Two satellite antennas give our vehicle its position and heading, so they must sit level and stay put. Each needs a seat on top of a level cross tube, 25 mm in diameter, aluminium, part of a welded cage that is coated afterwards.

The datum is the tube's top line, below the antenna's centre. The antenna is 78 mm in diameter, 22 mm high and weighs 130 g. It has two M5 threads in its base, 12 mm deep and 56 mm apart, and has to be changed with a hex key from below. Nothing else is near.

Somebody will hold on to the seat's edge one day; allow 100 N. Twenty a year.

A flat disc welded across the tube's top is all it takes. I laser-cut it from 3 mm 5052-H32, which welds well to the tube and is coated with the cage. At 104 mm in diameter it stands 13 mm out all round the antenna.

The two 5.5 mm holes are 56 mm apart, on a line square to the tube. A screw head is 8.5 mm wide, so its near side is 24 mm from the centreline, while the tube's side is at 12.5 mm. That leaves 11 mm for a key from below. Turned the other way, the holes would sit right over the tube. M5 x 12 screws reach 9 mm into the antenna.

A 100 N pull at the edge, 52 mm from the tube's top line, is 5.2 N m. On a section modulus of 156 mm³ that is 33 MPa, which 5052 carries beside a weld.

The model, in build123d:

```python
"""GNSS plate."""

from build123d import *

ROOF_T = 3
GNSS_PLATE = 104
GNSS_PITCH = 56
CLEAR = {3: 3.4, 4: 4.5, 5: 5.5, 6: 6.6, 8: 9, 10: 11, 12: 13.5, 16: 17}
DOWN = (Align.CENTER, Align.CENTER, Align.MAX)
CUT = Mode.SUBTRACT


def holes(plane, spots, d, depth=None):
    with Locations(plane), Locations(*spots):
        Cylinder(d / 2, depth or 2000, align=DOWN if depth else Align.CENTER, mode=CUT)


GNSS_SCREWS = [(0, s * GNSS_PITCH / 2) for s in (-1, 1)]

with BuildPart() as plate:
    with BuildSketch():
        Circle(GNSS_PLATE / 2)
    extrude(amount=ROOF_T)
    holes(Plane.XY, GNSS_SCREWS, CLEAR[5])

result = plate.part
```
